Inside the lid of a UV-C box, this part closes off the electronics, holds the seal and gives the latch something to catch. Millimetres from the chamber's centre; z from the table, y to the rear.

- Lid: 2.9 screws from below at (±58, ±102), (±85, 0); bosses end at z 133.5. Lid walls lie 2.5 inside a 254 x 280 outline.
- Reflector: 187 x 222, upper face z 131.5, under the same screws. A 104 x 60 circuit board sits behind its middle.
- Body's light lip: 200 x 235 outside, R47.6, up to z 121; to be overlapped by 3 or more.
- Silicone seal: foot 2.9 wide, 3.5 high, 207.6 x 242.6 inside.
- Front hook, 20 wide: catches at z 122.5, tip at y -123.5, arm at y -126.
- Sensors 4.1 x 3 x 1.5 at (±45, -128.5), over magnets whose tops are at z 115.
- Hinge: keep clear behind y 125.5 for x ±73.
- Direct UV-C for years. 20,000 a year.

UV-C falls on this part in every cycle, so it is moulded in ASA, which bears UV better than ABS. All its features face up or down, and a plain two-plate mould makes it.

The section does several jobs in one ring. Its foot, at z 117.5, surrounds the body's lip and overlaps it by 3.5 mm. A groove 2.5 mm wide beside it grips the 2.9 mm foot of the seal by squeeze alone. The top of the same ring, at z 122.5, is the ledge for the hook, which reaches 1.9 mm over it.

From there the wall slopes inward to a flat ledge at z 131.5, where the reflector lies. The six lid screws clamp both. A 155 x 190 mm opening leaves the circuit board room behind the reflector.

Pockets 0.8 mm deep locate the two sensors and leave 1.2 mm of plastic under them, which keeps them near the magnets. The 2 mm flange is notched at the front for the hook and at the back for the hinge.

The model, in FreeCAD:

```python
"""Inner cover."""

from math import hypot, sqrt
import FreeCAD as App
import Part
from FreeCAD import Vector

WIDTH, DEPTH, BOW, CORNER = 254, 280, 800, 60
WALL = 2.5
THIN = 2
CHAMBER_W, CHAMBER_D, CHAMBER_R = 195, 230, 45
GROOVE = (6.5, 9)
GROOVE_TOP = 121
COVER, STRIKER, STRIKER_OFFSET, LEDGE = 117.5, 122.5, 10.5, 131.5
REFLECTOR_OFFSET = -4
CLEAR = 3.4
COVER_SCREWS = [(x, y) for x in (-58, 58) for y in (-102, 102)] + [(-85, 0), (85, 0)]
MAGNETS = [(-45, -128.5), (45, -128.5)]
LATCH_W = 20
KNUCKLE_T = 4
DAMPER_RINGS = (62.8, 71)
HOOD_X = DAMPER_RINGS[1] + KNUCKLE_T / 2


def bowed(width, depth, bow, corner, z, height):
    """A plate with four bowed sides and round corners, from height z."""
    # the side arcs are centred on (-a, 0) and (0, -b) and meet at (x, y)
    a, b = bow - width / 2, bow - depth / 2
    d = hypot(a, b)
    h = sqrt(bow**2 - d**2 / 4)
    x, y = h * b / d - a / 2, h * a / d - b / 2
    arcs = [
        Part.Arc(Vector(x, -y, z), Vector(width / 2, 0, z), Vector(x, y, z)),
        Part.Arc(Vector(x, y, z), Vector(0, depth / 2, z), Vector(-x, y, z)),
        Part.Arc(Vector(-x, y, z), Vector(-width / 2, 0, z), Vector(-x, -y, z)),
        Part.Arc(Vector(-x, -y, z), Vector(0, -depth / 2, z), Vector(x, -y, z)),
    ]
    outline = Part.Wire([arc.toShape() for arc in arcs])
    plate = Part.Face(outline).extrude(Vector(0, 0, height))
    upright = [e for e in plate.Edges if e.BoundBox.ZLength > height / 2]
    return plate.makeFillet(corner, upright)


def plan(inset, z, height):
    """The box's outline, inset from the seam, as a plate."""
    return bowed(WIDTH - 2 * inset, DEPTH - 2 * inset, BOW - inset, CORNER - inset, z, height)


def polygon(points):
    """A flat face with the given corners."""
    return Part.Face(Part.makePolygon(points + points[:1]))


def dish(*rows):
    """A solid through the chamber's outlines (offset, z)."""
    # the corner arcs of all outlines are centred on (+-x, +-y)
    x, y = CHAMBER_W / 2 - CHAMBER_R, CHAMBER_D / 2 - CHAMBER_R
    across = polygon(
        [Vector(CHAMBER_W / 2 + a, -y, z) for a, z in rows]
        + [Vector(-CHAMBER_W / 2 - a, -y, z) for a, z in reversed(rows)]
    ).extrude(Vector(0, 2 * y, 0))
    along = polygon(
        [Vector(-x, CHAMBER_D / 2 + a, z) for a, z in rows]
        + [Vector(-x, -CHAMBER_D / 2 - a, z) for a, z in reversed(rows)]
    ).extrude(Vector(2 * x, 0, 0))
    quarter = polygon(
        [Vector(0, 0, rows[0][1])]
        + [Vector(CHAMBER_R + a, 0, z) for a, z in rows]
        + [Vector(0, 0, rows[-1][1])]
    ).revolve(Vector(0, 0, 0), Vector(0, 0, 1), 90)
    corners = [
        quarter.rotated(Vector(0, 0, 0), Vector(0, 0, 1), angle).translated(Vector(cx, cy, 0))
        for cx, cy, angle in ((x, y, 0), (-x, y, 90), (-x, -y, 180), (x, -y, 270))
    ]
    return across.multiFuse([along] + corners).removeSplitter()


def groove():
    outer = dish((GROOVE[1], COVER), (GROOVE[1] - 0.1, GROOVE_TOP))
    inner = dish((GROOVE[0], COVER), (GROOVE[0] + 0.1, GROOVE_TOP))
    return outer.cut(inner)


cover = plan(WALL + 0.5, COVER, THIN)
for side, wide in ((-1, LATCH_W + 4), (1, 2 * HOOD_X + 2)):  # notches for hook and hinge
    middle = side * (CHAMBER_D / 2 + STRIKER_OFFSET + 10)
    notch = Part.makeBox(wide, 20, THIN, Vector(-wide / 2, middle - 10, COVER))
    cover = cover.cut(notch)

cover = cover.fuse(dish((STRIKER_OFFSET, COVER + THIN), (STRIKER_OFFSET - 0.1, STRIKER)))
cover = cover.fuse(dish((7, STRIKER), (-2.5, LEDGE + THIN)))
cover = cover.cut(dish((5, COVER), (4.9, STRIKER - 0.7), (REFLECTOR_OFFSET + 0.6, LEDGE)))
cover = cover.cut(groove())
cover = cover.cut(dish((-20, LEDGE), (-20, LEDGE + THIN)))
for x, y in COVER_SCREWS:
    cover = cover.cut(Part.makeCylinder(CLEAR / 2, THIN, Vector(x, y, LEDGE)))
# pockets for the Hall sensors
for x, y in MAGNETS:
    cover = cover.cut(Part.makeBox(5, 4.6, 1.6, Vector(x - 2.5, y - 2.3, COVER + THIN - 0.8)))

result = cover.removeSplitter()
Part.show(result)
```
